- Four of these, one in each inner corner of a furnace's base frame, let the machine stand level on an uneven floor.
- Datum: the corner where the inner faces of two 50 mm square steel tubes meet at 90°. A weld runs up that corner.
- An M12 × 70 jack bolt stands upright, 51 mm from both faces, with its tip on the floor and its head on top. A lock nut is tightened down on the plate.
- The plate's underside lies 13 mm above the tubes' undersides.
- The machine weighs up to 300 kg. When it rocks on two feet, each bolt pushes up with 300 × 9.81 / 2 = 1.5 kN.
- Indoor floor, room air.
- Yearly need: 48.

The bolt pushes up 51 mm away from both tubes, so the plate works as a bracket held along two edges. I laser-cut it from 12 mm S235, 115 mm square, and weld it to both tubes.

If one edge had to bear everything, the bending there would be 1,500 N × 51 mm = 77 N m. Over 107 mm of edge, 12 mm thick, that is 30 MPa, against a yield of 235 MPa.

The thickness also serves the thread. The M12 hole is tapped straight through the plate and gives one full diameter of engagement, so no welded nut is needed. The lock nut then jams against the plate's top.

The corner that meets the tubes' corner is cut off by 8 mm. Without that, it would sit on the weld between the tubes, and the two edges would not touch the faces.

The thread is masked when the plate is powder-coated with the frame.

The part in FreeCAD (millimetres):

```python
"""Levelling plate."""

import FreeCAD as App
import Part
from FreeCAD import Vector

M12 = 12
LEVEL_PLATE = 115
LEVEL_T = 12
LEVEL_INSET = 51
LEVEL_THREAD = M12
LEVEL_NOTCH = 8  # clears the corner weld


def drill(shape, places, d, depth):
    """Holes from the screws' seats."""
    for place in places:
        shape = shape.cut(Part.makeCylinder(d / 2, depth, place - Vector(0, 0, depth)))
    return shape


profile = Part.makePolygon([
    Vector(LEVEL_NOTCH, 0, 0),
    Vector(LEVEL_PLATE, 0, 0),
    Vector(LEVEL_PLATE, LEVEL_PLATE, 0),
    Vector(0, LEVEL_PLATE, 0),
    Vector(0, LEVEL_NOTCH, 0),
    Vector(LEVEL_NOTCH, 0, 0),
])
plate = Part.Face(profile).extrude(Vector(0, 0, LEVEL_T))
plate = drill(plate, [Vector(LEVEL_INSET, LEVEL_INSET, LEVEL_T)], LEVEL_THREAD, LEVEL_T)

result = plate
Part.show(result)
```
